A lithium polymer pack of 20 x 34 x 52 mm and 80 g stands on end in a nylon pocket inside a prosthetic forearm, and something must keep its lower end off the hard floor as the arm swings and knocks. The pocket is 23 x 37 mm with 2 mm corner radii, its floor is flat, and the pack may stand up to 3 mm above it. Over the seat a foam sleeve, 20 mm high and glued into the pocket, fills the 1.5 mm round the pack and grips it. 300 are needed a year, for a dry place close to body temperature.

The pack's end needs a soft, even seat, because a hard spot could dent a pouch cell. A flat piece of foam does that, cut by laser from 2 mm sheet, so it needs no tool and wastes only 2 mm of the pocket's height.

The outline is 22 x 36 mm. That is 1 mm more than the pack on every side, so the pack's edge lands on foam even if it stands a little off centre. It is also 0.5 mm less than the pocket on every side, which lets the pad drop in flat and gives the foam somewhere to spread. The corners have the pocket's 2 mm radius. The pad is bonded to the floor, so it stays put when the pack is changed. At rest the pack's 0.8 N over 680 mm² is about 1 kPa, which barely presses it. A knock of 20 g makes that 16 N and about 23 kPa, which would press a soft upholstery foam flat. The sheet must therefore be closed-cell polyethylene foam of about 45 kg/m³, which gives way by less than a quarter of its thickness, 0.5 mm, at that pressure.

CAD program (CadQuery, mm):

```python
"""Battery pad."""

import cadquery as cq

BATTERY_SIZE = (20, 34, 52)
BATTERY_PAD = 2


def battery_outline(grow):
    return BATTERY_SIZE[0] + 2 * grow, BATTERY_SIZE[1] + 2 * grow


result = (
    cq.Workplane("XY")
    .rect(*battery_outline(1))
    .extrude(BATTERY_PAD)
    .edges("|Z")
    .fillet(2)
)
```
